When the user locks a dividing head, this part grips the spindle and ties it to the housing. It must not push the spindle sideways, and must let go when released. Datum: spindle axis; x rearward, z up.
- Spindle: a drum 37.97 mm in diameter, from x = 24 to 46. A 58 mm nut ends at x = 22.
- Housing: a flat seat at x = 47, 74 mm across, with M8 threads at y = ±11.8, z = −25.4. The room around has a radius of 46.
- Lock screw: M8, across the spindle at x = 40, z = 32, entering from −y. Its shoulder and a 14 mm shim press at y = −12 towards +y with 2.5 kN.
- Torque to hold: 40 Nm, with the index pin or worm as a backup.
- Oily surroundings. Quantity: 600 a year.

A screw pressed straight on the drum would hold only 6 Nm at its tip and shift the spindle. A slit ring turns the same pull into a squeeze from both sides.

The ring is 14 mm thick C45, laser-cut in outline, then milled and bored. Bore 38 leaves 0.015 mm a side, so a small bend closes it and it springs open again. The wall is 6 mm beside the drum and the slit 2 mm.

The screw pulls 32 mm above the axis. If each half turns about a point 22 mm below the axis, it presses with 2.5 × 54 / 22 = 6.1 kN. With friction of 0.12 to 0.15 that holds 28 to 35 Nm, which is 5 to 12 Nm short of the 40. So the lock needs a test and must lean on its backup: the index pin or the worm stays engaged during a cut.

The near lug has a clear hole and a spot face for the shim; the far lug has 12 mm of M8 thread. Foot holes of 9 mm let the ring be centred before its screws are tightened.

The part in build123d (millimetres):

```python
"""Lock ring, drawn about its own centre, which lies on the spindle axis at the brief's x = 40.

Here x is the brief's y, y is its z, and z is its x; so FRONT looks towards the brief's -y.
"""

from math import cos, hypot, radians, sin
from build123d import *

def polar(r, angle):
    return r * cos(radians(angle)), r * sin(radians(angle))


DRUM_D = 38
LOCK_Z = 32
LOCK_BORE = 15
LOCK_THREAD = 8
RING_D, RING_T, LUG_W, LUG_TOP, RING_SLIT = 50, 14, 26, 40, 2
LUG_SEAT = LUG_W / 2 - 1
RING_HOLE = 9
RING_FOOT = 18
RING_SCREWS = [polar(28, angle) for angle in (-115, -65)]
FRONT = (-1, 0, 0)


def facing(way, *points):
    return Locations(*[Plane(point, z_dir=way) for point in points])


def lock_ring_outline():
    x, y = RING_SCREWS[1]
    with BuildSketch() as outline:
        Circle(RING_D / 2)
        RectangleRounded(LUG_W, LUG_TOP, 3, align=(Align.CENTER, Align.MIN))
        RectangleRounded(2 * x + RING_FOOT, RING_FOOT / 2 - y, RING_FOOT / 2, align=(Align.CENTER, Align.MAX))
        fillet(outline.vertices().filter_by(lambda v: abs(hypot(v.X, v.Y) - RING_D / 2) < 0.01 and abs(v.Y) > 1), 4)
    return outline.face()


with BuildPart() as ring:
    extrude(lock_ring_outline(), RING_T / 2, both=True)
    Hole(DRUM_D / 2)
    with Locations(*RING_SCREWS):
        Hole(RING_HOLE / 2)
    with facing(FRONT, (-RING_D / 2, LOCK_Z, 0)):  # spot-faced and clear in the near lug, M8 in the far one
        CounterBoreHole(LOCK_THREAD / 2 + 0.2, LOCK_BORE / 2, RING_D / 2 - LUG_SEAT, RING_D / 2)
        Hole(LOCK_THREAD / 2)
    with Locations((0, LUG_TOP / 2)):
        Box(RING_SLIT, LUG_TOP, RING_T, mode=Mode.SUBTRACT)

result = ring.part
```
